Used tape, 3.4 mm wide and 0.1 mm thick, makes about half a turn round each of two identical rollers in a connector cleaner, so 200,000 are needed a year. Each turns on a 2.2 mm post, between a shoulder 2.1 mm below the tape's mid-plane and a lid 4.1 mm above it. The middle of the tape's thickness must run 2.35 mm from the post's axis. On one of the posts, a sprung claw reaches in to 2.35 mm from the axis, between 1.9 and 3.5 mm above the mid-plane. There the roller may turn only counter-clockwise, seen from above, and once it is held the tape must not slide back over it.

The roller has to turn freely on a plain post and also hold tape and claw, so it is moulded in acetal with teeth at two levels. Making both rollers alike saves a mould, though only one of them meets the claw.

The barrel is 4.6 mm across, which puts the middle of the tape at 2.35 mm. It has 16 saw-tooth flutes, 0.25 mm deep, whose steep sides face tape that tries to slide back. With a 2.4 mm bore, 0.85 mm of wall remains under them.

Above the tape, a 5.6 mm flange carries 16 teeth cut the other way, 0.35 mm deep. The claw clicks over them as the tape feeds and locks against them in reverse. The flange also keeps the tape from climbing.

The mould parts under the flange, so no flash lies on the tape's way. The gate is on top, where 0.4 mm is left below the lid.

The part in CadQuery (millimetres):

```python
"""Roller. One turns on a sliding post and one on a fixed post: as they part, a stroke's length of tape is drawn past the connector.
Its flutes grip the used tape, and its flange is a ratchet for the sprung claw at the sliding post"""

from math import cos, radians, sin
import cadquery as cq

PLAY = 0.1
CASE = 5.2
PLATE = 1.1
FLOOR, DECK = PLATE - CASE, -2.1  # the lid's underside is at -FLOOR, the post's shoulder at DECK
POST_D = 2.2
ROLLER_R = 2.3
ROLLER_RIM = 2.8
ROLLER_TEETH = 16
ROLLER_DEPTH = 0.35
GATE_ROOM = 0.4  # over each gate's vestige
FLANGE = 1.9


def polar(centre, r, angle):
    return centre[0] + r * cos(radians(angle)), centre[1] + r * sin(radians(angle))


def ratchet(r, teeth, depth, hand=1):
    """Saw teeth that run free clockwise, or the other way with hand -1."""
    tooth = ((r, -0.2), (r, 0), (r - depth, 0))
    return [polar((0, 0), at, hand * (k + lag) * 360 / teeth) for k in range(teeth) for at, lag in tooth]


result = (
    cq.Workplane("XY", origin=(0, 0, FLANGE))
    .polyline(ratchet(ROLLER_R, ROLLER_TEETH, 0.25))
    .close()
    .extrude(DECK + PLAY - FLANGE)
    .polyline(ratchet(ROLLER_RIM, ROLLER_TEETH, ROLLER_DEPTH, -1))
    .close()
    .extrude(-FLOOR - GATE_ROOM - FLANGE)
    .faces(">Z")
    .workplane(origin=(0, 0, 0))
    .hole(POST_D + 2 * PLAY)
)
```
